Four of these stand on edge round a small quadcopter. Each ties a low motor pad to a high one, and the craft lands on their low ends. Take the brace's middle as datum.

- Low pad: underside 17.5 mm below the datum, slot centre 43.8 mm to one side.
- High pad: top face 17.5 mm above, slot centre 43.8 mm to the other side.
- Both slots are 6.9 x 1.7 mm, along the brace, in 1.5 mm plate. An M1.4 x 4 screw with a washer comes through each from the pad's far face and is drawn home at 0.03 N m; nuts are 3 mm across flats. Toward the brace's middle, each pad ends 5.2 mm from its slot's centre.
- Propellers sweep the brace's plane from 8 mm outward on both sides, at heights of -3 to +3.5 mm.
- It is fitted from outside, with both pads already fixed.
- Load: 1.65 N up or down between the ends; landings of a 220 g craft. Screw heads under the low pad stand out 0.8 mm.
- Low price, 1,200 a year.

The blades leave a 16 mm gap at the middle, and the brace has to change level there. That gives a Z: a sloping limb under one propeller, a steep step about 4 mm wide through the gap, and a sloping limb over the other. The step passes the blade tips at about 5 mm.

The slots ask for 1.5 mm plate, and phenolic laminate routed flat is cheap. Turned by 180 degrees the outline falls on itself, so it can't be fitted the wrong way up.

Each end is 7 mm deep, which also makes a foot that holds the screw heads off the ground. The nut's window leaves 4.4 mm of that depth. Held at both ends, the brace puts 1.65 N x 44 mm on 4.84 mm³ there: 15 MPa, where the laminate bears 100.

The screw asks more, and sets the depth. At 0.03 N m it pulls with about 0.03 / (0.2 x 0.0014) = 107 N. Half of that on each side, with 3 mm from the nut's seat to where the shoulder bears, puts 160 N mm on the same 4.84 mm³: 33 MPa, or 48 MPa together with the thrust. Ends 5 mm deep would leave 2.4 mm beside the window, or 1.44 mm³: 111 MPa before any thrust, so an end could crack as its screw is tightened. The wall at the window's outer end is 3.4 mm wide at either depth, and takes the screw's 160 N mm on 2.9 mm³: 55 MPa, or at most 80 MPa with the thrust's 73 N mm as well. That is the most that the brace bears, and still under 100.

With both pads fixed, the tongues can't go in straight. One end of each is slanted by 0.6 mm, so that the brace swings into both slots.

The model, in OpenSCAD:

```openscad
// Brace, laid flat: x runs along it toward the low pad, y is up, and the origin is at its middle, on one face.

$fn = 96;
eps = 0.01;

PLATE = 1.5;
REACH = 62;  // centre to each motor
END_H = 7;  // depth of each end, for the screw's pull at the nut's window; the craft stands on the low ends
GAP = 32;  // clear between the beams
TONGUE_L = 6.7;
TONGUE_H = 1.2;  // 0.3 short of the far face, so that the washer seats on the plate
TONGUE_LEAD = 0.6;  // slant on a brace's tongue, which swings into its slot
TONGUE_LAND = 0.55;  // where the slant begins
SCREW_WAY = 1.5;
NUT_SEAT = 0.8;  // shoulder to nut
NUT_ROOM = 1.8;  // height of the nut's window
NUT_WAY = 2.96;  // width of the nut's window; the nut is pushed in, and stays
RELIEF = 0.55;  // corner reliefs for the 1 mm cutter
DRILLED_RELIEF = 0.4;  // beside the nut's seat and the tongue's root, where a cutter would take the bearing faces away
SEAT_W = 2.7;  // the flat under the nut
ROOT_RELIEF_AT = [0.37, 0.14];  // a relief's centre from the tongue's root
BRACE_RISE = GAP / 2 + PLATE;  // middle to each shoulder
BRACE_SPAN = REACH / sqrt(2);  // middle to each screw
BRACE = [
    [2.8, -11.3, 4.5],
    [39, -BRACE_RISE - END_H, 6],
    [49, -BRACE_RISE - END_H, 4],
    [49, -BRACE_RISE, 0],
    [38.6, -BRACE_RISE, 0],
    [38.2, -18.4, 0.6],
    [5.7, -7.5, 2]
];

function unit(v) = v / norm(v);
function xy(c) = [c[0], c[1]];

// The points of a corner at p, between a and b, rounded to radius r.
function corner(a, p, b, r) =
    r == 0 ? [p] :
    let (
        u = unit(a - p),
        v = unit(b - p),
        angle = acos(u * v),
        centre = p + unit(u + v) * r / sin(angle / 2),
        from = p + u * r / tan(angle / 2) - centre,
        start = atan2(from[1], from[0]),
        sweep = (180 - angle) * sign(u[1] * v[0] - u[0] * v[1]),
        steps = max(2, ceil($fn * abs(sweep) / 360))
    )
    [for (i = [0 : steps])
        centre + r * [cos(start + sweep * i / steps), sin(start + sweep * i / steps)]];

// A polygon of [x, y, radius] corners.
module rounded(corners) {
    n = len(corners);
    polygon([
        for (i = [0 : n - 1])
            each corner(xy(corners[(i + n - 1) % n]), xy(corners[i]),
                        xy(corners[(i + 1) % n]), corners[i][2])
    ]);
}

// A tongue that stands toward -y from a shoulder on the x axis.
module tongue() {
    half = TONGUE_L / 2;
    rounded([
        [-half, eps, 0],
        [-half, -TONGUE_H, 0.3],
        [half - TONGUE_LEAD, -TONGUE_H, 0.3],
        [half, -TONGUE_LAND, 0],
        [half, eps, 0]
    ]);
}

// What is cut away at a tongue: the screw's way, the nut's window, and the reliefs.
module nut_window() {
    half = NUT_WAY / 2;
    low = NUT_SEAT + DRILLED_RELIEF;
    top = NUT_SEAT + NUT_ROOM;

    square([SCREW_WAY, 2 * (TONGUE_H + 0.2)], center = true);
    rounded([[-half, low, 0], [half, low, 0], [half, top, RELIEF], [-half, top, RELIEF]]);
    hull()
        for (side = [-1, 1])
            translate([side * SEAT_W / 2, low])
                circle(DRILLED_RELIEF);
    for (side = [-1, 1])
        translate([side * (TONGUE_L / 2 + ROOT_RELIEF_AT[0]), -ROOT_RELIEF_AT[1]])
            circle(DRILLED_RELIEF);
}

module at_brace_joints() {
    for (turn = [180, 0])
        rotate(turn)
            translate([-BRACE_SPAN, BRACE_RISE])
                children();
}

module brace() {
    linear_extrude(PLATE)
        difference() {
            union() {
                rounded(concat(BRACE, [for (c = BRACE) [-c[0], -c[1], c[2]]]));
                at_brace_joints() tongue();
            }
            at_brace_joints() nut_window();
        }
}

brace();
```
